- Main frame of a tool that hangs on a circuit breaker and works it remotely. 60 a year, indoors, handled daily.
- Datum: motor axis at height setting 0, on the user's face. x right, y toward the breaker, z up.
- Gearmotor on the user's face: 90 mm square, four M6 bolts on a 73.5 mm square, 40 mm boss 4 mm proud and 12 mm above its axis. It must be settable from z −10 to +42.
- Behind: solenoid bracket, two M6 at x ±36.75, z −62.
- Handle: M6 at x ±66, z 103.5.
- Clips and box: M6 at x −72.5, z −43, and x +72.5, z −18, −38 and −66.
- A top plate rests on it at z 134: M6 bolts at x ±40, y 52, and two 6 mm pins at x 0, y 39 and 69, reaching 4 mm down. It slides 10 mm each way and goes on from behind.
- Loads: 36 N m about y; at z −114, 50 N toward the user with at most 5 mm of give, 140 N peak.

The plate has to carry an upright face and a level seat, and be stiff against a push far below that seat. One bent sheet gives both without a joint. 5052 takes the 6.5 mm inside radius, and laser cutting makes every slot and hole in the flat.

Give sets the thickness. The arm is about 245 mm, and beside the window and slots 114 mm of the 172 mm width remains. At 5 mm, 50 N gives 50 × 245³ / (3 × 70,000 × 1,190) = 2.9 mm; 3 mm sheet would give 13.6 mm.

Two 8.5 mm slots let the motor bolts slide, and run on down to z −62 to take the bracket's screws as well. The 40.8 mm window guides the boss with 0.4 mm a side. In the flange, 26 mm slots give the M6 bolts their 20 mm of travel. The pins' 6.2 mm slot is open at the rear, with a flared mouth, so the top plate can slide on. Anodising protects it from handling.

The model, in FreeCAD:

```python
"""Front plate."""

import math

import FreeCAD as App
import Part
from FreeCAD import Vector

CLEAR = {3: 3.4, 4: 4.5, 5: 5.5, 6: 6.6}  # clearance holes
SHEET = 5
BEND_R = 6.5  # the least inner radius of this sheet
PLATE_W = 172
PLATE_BOTTOM = -81
PLATE_TOP = 134
PLATE_CORNER = 1
FLANGE_DEPTH = 82
BOLT_SQUARE = 73.5  # 90 mm gearhead flange: four holes on a 104 mm circle
BOLT_X = BOLT_SQUARE / 2
SLOT_W = 8.5
SLOT_TOP = 78  # centre of the upper end
SLOT_BOTTOM = -62  # centre of the lower end, where the solenoid bracket is screwed
WINDOW_W = 40.8  # guides the gearhead's boss
WINDOW_TOP = 77
WINDOW_BOTTOM = -58
WINDOW_R = 4
SIDE_SCREW_X = 72.5
SIDE_SCREW_Z = -43
BOX_SCREW_Z = (-38, -66)  # on the right
MOTOR_CLIP_Z = -18  # on the right
DEPTH_BOLT_X = 40
DEPTH_BOLT_Y = 52
DEPTH_TRAVEL = 10  # each way
GUIDE_PIN_Y = (39, 69)
GUIDE_SLOT_W, GUIDE_LEAD_IN = 6.2, 1.5
HANDLE_Z = 103.5
HANDLE_PITCH = 132  # standard bridge handle, M6


def depth_slot_length():
    return 2 * DEPTH_TRAVEL + 6


def slot(x, start, end, width):
    """A slot along y, one sheet thick, with its end centres at start and end."""
    r = width / 2
    edges = [
        Part.LineSegment(Vector(x + r, start, 0), Vector(x + r, end, 0)).toShape(),
        Part.Arc(Vector(x + r, end, 0), Vector(x, end + r, 0), Vector(x - r, end, 0)).toShape(),
        Part.LineSegment(Vector(x - r, end, 0), Vector(x - r, start, 0)).toShape(),
        Part.Arc(Vector(x - r, start, 0), Vector(x, start - r, 0), Vector(x + r, start, 0)).toShape(),
    ]
    return Part.Face(Part.Wire(edges)).extrude(Vector(0, 0, SHEET))


def flange_openings():
    """The slots of the depth bolts, and that of the guide pins, open to the rear, as (x, y)."""
    half, start = GUIDE_SLOT_W / 2, GUIDE_PIN_Y[0] - DEPTH_TRAVEL - 1
    reach = (depth_slot_length() - CLEAR[6]) / 2
    openings = [slot(x, DEPTH_BOLT_Y - reach, DEPTH_BOLT_Y + reach, CLEAR[6])
                for x in (-DEPTH_BOLT_X, DEPTH_BOLT_X)]
    openings.append(slot(0, start, FLANGE_DEPTH, GUIDE_SLOT_W))
    lead = half + GUIDE_LEAD_IN
    lead_in = Part.makePolygon([
        Vector(lead, FLANGE_DEPTH, 0),
        Vector(0, FLANGE_DEPTH + lead, 0),
        Vector(-lead, FLANGE_DEPTH, 0),
        Vector(0, FLANGE_DEPTH - lead, 0),
        Vector(lead, FLANGE_DEPTH, 0),
    ])
    openings.append(Part.Face(lead_in).extrude(Vector(0, 0, SHEET)))
    return openings


def front_plate_openings():
    """Slots, window and holes of the upright face, as (x, z)."""
    openings = [slot(s * BOLT_X, SLOT_BOTTOM, SLOT_TOP, SLOT_W) for s in (-1, 1)]
    window = Part.makeBox(WINDOW_W, WINDOW_TOP - WINDOW_BOTTOM, SHEET, Vector(-WINDOW_W / 2, WINDOW_BOTTOM, 0))
    upright = [e for e in window.Edges if e.BoundBox.ZLength > SHEET / 2]
    openings.append(window.makeFillet(WINDOW_R, upright))
    for x, z in [(-HANDLE_PITCH / 2, HANDLE_Z), (HANDLE_PITCH / 2, HANDLE_Z), (-SIDE_SCREW_X, SIDE_SCREW_Z),
                 *[(SIDE_SCREW_X, z) for z in (*BOX_SCREW_Z, MOTOR_CLIP_Z)]]:
        openings.append(Part.makeCylinder(CLEAR[6] / 2, SHEET, Vector(x, z, 0)))
    return openings


def section_point(y, z):
    return Vector(-PLATE_W / 2, y, z)


# Both radii of the bend share one centre
outer_r = BEND_R + SHEET
bend_y, bend_z = outer_r, PLATE_TOP - outer_r
diagonal = math.sqrt(0.5)

outline = Part.makePolygon([
    section_point(0, bend_z),
    section_point(0, PLATE_BOTTOM),
    section_point(SHEET, PLATE_BOTTOM),
    section_point(SHEET, bend_z),
])
inner_bend = Part.Arc(
    section_point(SHEET, bend_z),
    section_point(bend_y - BEND_R * diagonal, bend_z + BEND_R * diagonal),
    section_point(bend_y, PLATE_TOP - SHEET),
).toShape()
flange = Part.makePolygon([
    section_point(bend_y, PLATE_TOP - SHEET),
    section_point(FLANGE_DEPTH, PLATE_TOP - SHEET),
    section_point(FLANGE_DEPTH, PLATE_TOP),
    section_point(bend_y, PLATE_TOP),
])
outer_bend = Part.Arc(
    section_point(bend_y, PLATE_TOP),
    section_point(bend_y - outer_r * diagonal, bend_z + outer_r * diagonal),
    section_point(0, bend_z),
).toShape()
section = Part.Wire(outline.Edges + [inner_bend] + flange.Edges + [outer_bend])
plate = Part.Face(section).extrude(Vector(PLATE_W, 0, 0))

corners = [e for e in plate.Edges
           if abs(abs(e.CenterOfMass.x) - PLATE_W / 2) < 0.01
           and (abs(e.CenterOfMass.z - PLATE_BOTTOM) < 0.01 or abs(e.CenterOfMass.y - FLANGE_DEPTH) < 0.01)]
plate = plate.makeFillet(PLATE_CORNER, corners)

upright_face = App.Placement(Vector(0, SHEET, 0), App.Rotation(Vector(1, 0, 0), 90))
for opening in front_plate_openings():
    plate = plate.cut(opening.transformed(upright_face.toMatrix()))
for opening in flange_openings():
    plate = plate.cut(opening.translated(Vector(0, 0, PLATE_TOP - SHEET)))

result = plate
Part.show(result)
```
